This part is the backbone of a small quadcopter frame; everything bolts to it. Origin at its centre, x right, y to the tail, mm.

- Motor seats at (±41, ±41): four M2 screws along x and y on 9 to 12 circles, central 5.2 bore. Propellers run below.
- M2 standoffs at (±23.5, 0) and (0, ±23.5).
- Flight controller at the centre: M2, 25.5 square turned 45°, 0.5 adjustment each way; or 20 square, unturned.
- Video transmitter at (0, 44): M2, 20 and 25.5 square.
- Camera mounts: M2 at (±5.5, -36.5) and (±7, -24).
- Antenna holder: M2 at (±7.5, 65), its lead rising between them.
- Battery strap, 16 x 1.2, passing at y = ±13.8; battery lead near the tail.
- Loads: 4.5 N up per motor, 10 N in a landing; 50 N down at the centre, borne by the standoffs.
- As light as possible; 300 a year.

Every interface is a hole or slot in one plane, so the part is a sheet, drilled and routed in one set-up. I take 3 mm phenolic laminate: light, insulating above the boards, and free of tooling.

Material stays only between the fixings. A 24.4 mm wide deck carries the battery, 3.2 mm rails run past the side standoffs, and struts reach four lobed motor pads. The windows save mass; the struts' landing load is still to be tested.

Radial slots with 1.5 mm of travel take all motor circles from 9 to 12 mm. M2 holes are 2.1 mm.

The strap slots are 17 x 2.6 mm and no longer, because they cut the deck where it bends. At the rear slot 3.7 mm remains on each side. With 50 N at the centre and the deck spanning the standoffs at y = ±23.5, the moment there is 25 x 9.7 = 243 N mm. Over 11.1 mm³ that is 22 MPa.

A notch between the tail screws lets the antenna lead up, and two narrow windows ahead of it pass the battery lead.

The model, in CadQuery:

```python
"""Top plate."""

from math import cos, radians, tan
import cadquery as cq

MOTOR = 41  # each rotor axis from both centre lines
PLATE_T = 3
M2_CUT = 2.1  # M2 clearance in the laminate
POST = 23.5  # the side standoffs from the centre
POSTS = [(POST, 0), (0, POST), (-POST, 0), (0, -POST)]
MOTOR_PCD = (9, 12)  # M2 motor bases, 9 to 12 mm bolt circle (14xx to 16xx motors)
MOTOR_BORE = 5.2  # clears the shaft's end and its clip
SLOT_R = sum(MOTOR_PCD) / 4
SLOT_TRAVEL = (MOTOR_PCD[1] - MOTOR_PCD[0]) / 2
WHOOP_PATTERN = 25.5  # M2 square of video transmitters and all-in-one flight controllers; boards to 32.5 square with R3.5 corners go between the standoffs
MINI_PATTERN = 20  # M2 square of mini stacks
WHOOP_R = WHOOP_PATTERN * cos(radians(45))
WHOOP_TRAVEL = 1
VTX_Y = 44  # centre of the transmitter's patterns
PAD_TIP, PAD_LOBE, PAD_NOTCH = 8.7, 2.4, 3.9
LOBE_R, NOTCH_R, CORNER_R = 2.8, 3, 0.8
NOSE_R = 1.3
NOSE_Y, NOSE_BAR = -39.5, 4
RAIL_IN, RAIL_OUT = 23, 26.2
DECK_X, SPINE_X, CROSS_BAR = 12.2, 7.2, 4.2
TAIL_X, TAIL_Y, TAIL_EAR, TAIL_NOTCH_Y, TAIL_NOTCH_R = 7.5, 65, 2.9, 60.3, 4.2
TAIL_SCREWS = [(TAIL_X, TAIL_Y), (-TAIL_X, TAIL_Y)]
FRONT_STRUT = [(MOTOR + PAD_LOBE, -32.6, LOBE_R), (36, -32.7, 5), (RAIL_OUT, -21.8, 3)]
REAR_STRUT = [(RAIL_OUT, 15.8, 4), (35.6, 31.8, 4), (MOTOR + PAD_LOBE, 32.5, LOBE_R)]
TAIL_STRUT = [(37.2, 44.6, 1.5), (TAIL_X + TAIL_EAR, 61.4, 3)]
WINDOWS = [
    [(11.5, NOSE_Y + NOSE_BAR, 2), (31.6, NOSE_Y + NOSE_BAR, CORNER_R), (11.5, -16.9, CORNER_R)],
    [(DECK_X, -11.8, CORNER_R), (RAIL_IN, -18, CORNER_R), (RAIL_IN, -CROSS_BAR / 2, 2), (DECK_X, -CROSS_BAR / 2, CORNER_R)],
    [(DECK_X, CROSS_BAR / 2, CORNER_R), (RAIL_IN, CROSS_BAR / 2, 2), (RAIL_IN, 22, 1.5), (DECK_X, 29, CORNER_R)],
    [(SPINE_X, 36.5, CORNER_R), (11, 36.5, 2), (25.6, 26.4, 3), (32.2, 34.2, 3), (32.2, 41.2, 2), (17.6, 50.8, 3), (SPINE_X, 50.8, CORNER_R)],
    [(1.3, 38, CORNER_R), (4.8, 38, CORNER_R), (4.8, 53, 1.5), (3.2, 55, CORNER_R), (1.3, 55, CORNER_R)],  # battery lead way
]
STRAP_Y, STRAP_SLOT = 13.8, (17, 2.6)  # no longer than the strap needs, since the deck bends most here
NOSE_SCREW, EAR_SCREW = (5.5, -36.5), (7, -24)
MOUNT_SCREWS = [NOSE_SCREW, EAR_SCREW, (-EAR_SCREW[0], EAR_SCREW[1]), (-NOSE_SCREW[0], NOSE_SCREW[1])]


def rounded(corners):
    """A polygon of the plate's thickness; each corner is rounded to its third number."""
    points = [cq.Vector(x, y) for x, y, _ in corners]
    arcs = []
    for i, (_, _, radius) in enumerate(corners):
        back = (points[i - 1] - points[i]).normalized()
        ahead = (points[(i + 1) % len(points)] - points[i]).normalized()
        reach = radius / tan(back.getAngle(ahead) / 2)
        arcs.append((points[i] + back * reach, points[i] + ahead * reach))
    shape = cq.Workplane("XY").moveTo(arcs[-1][1].x, arcs[-1][1].y)
    for start, end in arcs:
        shape = shape.lineTo(start.x, start.y).tangentArcPoint((end.x, end.y), relative=False)
    return shape.close().extrude(PLATE_T)


def both_sides(half):
    """The corners of a right half, and back along their mirror image."""
    return half + [(-x, *rest) for x, *rest in half[::-1] if x]


def motor_face(width):
    """The bore and the four screw slots of a motor's base."""
    return (
        cq.Workplane("XY")
        .circle(MOTOR_BORE / 2)
        .polarArray(SLOT_R, 0, 360, 4)
        .slot2D(SLOT_TRAVEL + width, width)
        .extrude(PLATE_T)
    )


def pad_corners(y):
    """The four lobes of a right motor pad, anticlockwise from the inner one."""
    lobe = [(PAD_TIP, -PAD_LOBE, LOBE_R), (PAD_TIP, PAD_LOBE, LOBE_R), (PAD_NOTCH, PAD_NOTCH, NOTCH_R)]
    return [(MOTOR + u * c - v * s, y + u * s + v * c, r) for c, s in ((-1, 0), (0, -1), (1, 0), (0, 1)) for u, v, r in lobe]


nose = [(MOTOR - PAD_TIP, NOSE_Y, NOSE_R)]
tail = [(TAIL_X + side * TAIL_EAR, TAIL_Y + TAIL_EAR, LOBE_R) for side in (1, -1)] + [(TAIL_X - TAIL_EAR, TAIL_NOTCH_Y, TAIL_NOTCH_R)]
half = nose + pad_corners(-MOTOR)[1:9] + FRONT_STRUT + REAR_STRUT + pad_corners(MOTOR)[5:11] + TAIL_STRUT + tail
plate = rounded(both_sides(half))

# windows
for window in WINDOWS:
    opening = rounded(window)
    plate = plate.cut(opening).cut(opening.mirror("YZ"))

for x in (-MOTOR, MOTOR):
    for y in (-MOTOR, MOTOR):
        plate = plate.cut(motor_face(M2_CUT).translate((x, y, 0)))

plate = (
    plate.polarArray(WHOOP_R, 0, 360, 4)  # flight controller, turned by 45 degrees
    .slot2D(WHOOP_TRAVEL + M2_CUT, M2_CUT)
    .cutBlind(PLATE_T)
    .pushPoints([(0, -STRAP_Y), (0, STRAP_Y)])
    .slot2D(*STRAP_SLOT)
    .cutBlind(PLATE_T)
    .rarray(MINI_PATTERN, MINI_PATTERN, 2, 2)
    .circle(M2_CUT / 2)
    .cutBlind(PLATE_T)
    .pushPoints(POSTS + MOUNT_SCREWS + TAIL_SCREWS)
    .circle(M2_CUT / 2)
    .cutBlind(PLATE_T)
)
for pattern in (MINI_PATTERN, WHOOP_PATTERN):
    holes = (
        cq.Workplane("XY", origin=(0, VTX_Y, 0))
        .rarray(pattern, pattern, 2, 2)
        .circle(M2_CUT / 2)
        .extrude(PLATE_T)
    )
    plate = plate.cut(holes)

result = plate
```
